Please design the visible face ring of a wooden ship's wheel, as a third of a circle. It ties the rim's segments together across the spokes, and no fastener may show.

From the wheel's centre, with angles from the arc's middle:
- Behind it lie 18 mm thick rim segments, from radius 77 to 109.5 mm, with flat faces. Stay inside those radii.
- Spoke blocks 20 mm wide cross at 30 degrees to either side and stand 1 mm proud of the segments.
- The segments have 2.1 mm pilots for 3 mm wood screws at radius 91.5 mm, at 13 and 47 degrees to either side.
- The next arcs begin at 60 degrees to either side.

Each spoke can push with 22 N out of the wheel's plane. The wheel hangs indoors at 30 to 70% humidity, and its wood will move. We build 3,000 arcs a year.

The arc has to bridge the joints beside two spokes, hide its screws and let the wood move. It is routed from 9 mm rosewood, from radius 81 to 102 mm, with its circular front edges rounded to 1 mm.

Two housings, 1 mm deep, take the proud blocks, so the arc also lies flat on the segments. They are 20.6 mm wide, 0.3 mm clear on each side. The arc spans 119.8 degrees, which leaves about 0.3 mm at each butt.

Four holes, 6.5 mm wide and 4 mm deep, take wooden plugs. Below them a countersink seats the screw's head in the remaining 5 mm. A 20 mm screw then goes 15 mm into the segment and stops 3 mm short of its back.

The price of a 120 degree arc is short grain: near the ends it crosses the ring at up to 60 degrees. There the glued segments behind give the strength.

The part in OpenSCAD (millimetres):

```openscad
// Front arc.

$fn = 96;
RING_FN = 720;
eps = 0.01;

SPOKES = 6;
ARCS = 3;
PITCH = 360 / SPOKES;
ARC_ANGLE = 360 / ARCS;
ROOM = 0.3;
ARC_SPAN = ARC_ANGLE - 0.2;  // leaves that room at the butts of a ring
RING_IN = 81;
RING_OUT = 102;
RING_T = 9;
EDGE_R = 1;
FELLOE_T = 18;
BLOCK = 20;
HOUSING = (BLOCK - FELLOE_T) / 2;  // the blocks are let into both rings
SCREW_CIRCLE = (RING_IN + RING_OUT) / 2;
FRONT_SCREW = 13;  // degrees from a felloe's middle
RING_CLEAR = 3.4;
RING_HEAD = 6;
PLUG_HOLE = 6.5;
PLUG_T = 4;
TIP = 153.5;

function polar(radius, angle) = [radius * cos(angle), radius * sin(angle)];

function screw_places(angles) =
    [for (a = angles, side = [-1, 1]) polar(SCREW_CIRCLE, 90 + side * a)];

FRONT_HOLES = screw_places([FRONT_SCREW, PITCH - FRONT_SCREW]);
FRONT_HOUSINGS = [-PITCH / 2, PITCH / 2];

// Section of a face ring, rounded at the show face.
module ring_profile() {
    hull() {
        translate([RING_IN, 0])
            square([RING_OUT - RING_IN, EDGE_R]);
        for (x = [RING_IN + EDGE_R, RING_OUT - EDGE_R])
            translate([x, RING_T - EDGE_R])
                circle(r = EDGE_R, $fn = 48);
    }
}

// Part of a ring, even about +y.
module sector(angle) {
    rotate([0, 0, 90 - angle / 2])
        rotate_extrude(angle = angle, $fn = RING_FN)
            ring_profile();
}

// A third of a face ring, show face up, with housings for the spoke blocks underneath.
module ring_arc(housings) {
    difference() {
        sector(ARC_SPAN);
        for (angle = housings)
            rotate([0, 0, angle])
                translate([-BLOCK / 2 - ROOM, 0, -eps])
                    cube([BLOCK + 2 * ROOM, TIP, HOUSING + eps]);
    }
}

// Countersunk screw hole with room for a plug above the head.
module screw_hole() {
    seat = RING_T - PLUG_T;
    rotate_extrude()
        polygon([
            [0, -eps],
            [RING_CLEAR / 2, -eps],
            [RING_CLEAR / 2, seat - (RING_HEAD - RING_CLEAR) / 2],
            [RING_HEAD / 2, seat],
            [PLUG_HOLE / 2, seat],
            [PLUG_HOLE / 2, RING_T + eps],
            [0, RING_T + eps]
        ]);
}

difference() {
    ring_arc(FRONT_HOUSINGS);
    for (p = FRONT_HOLES)
        translate(p)
            screw_hole();
}
```
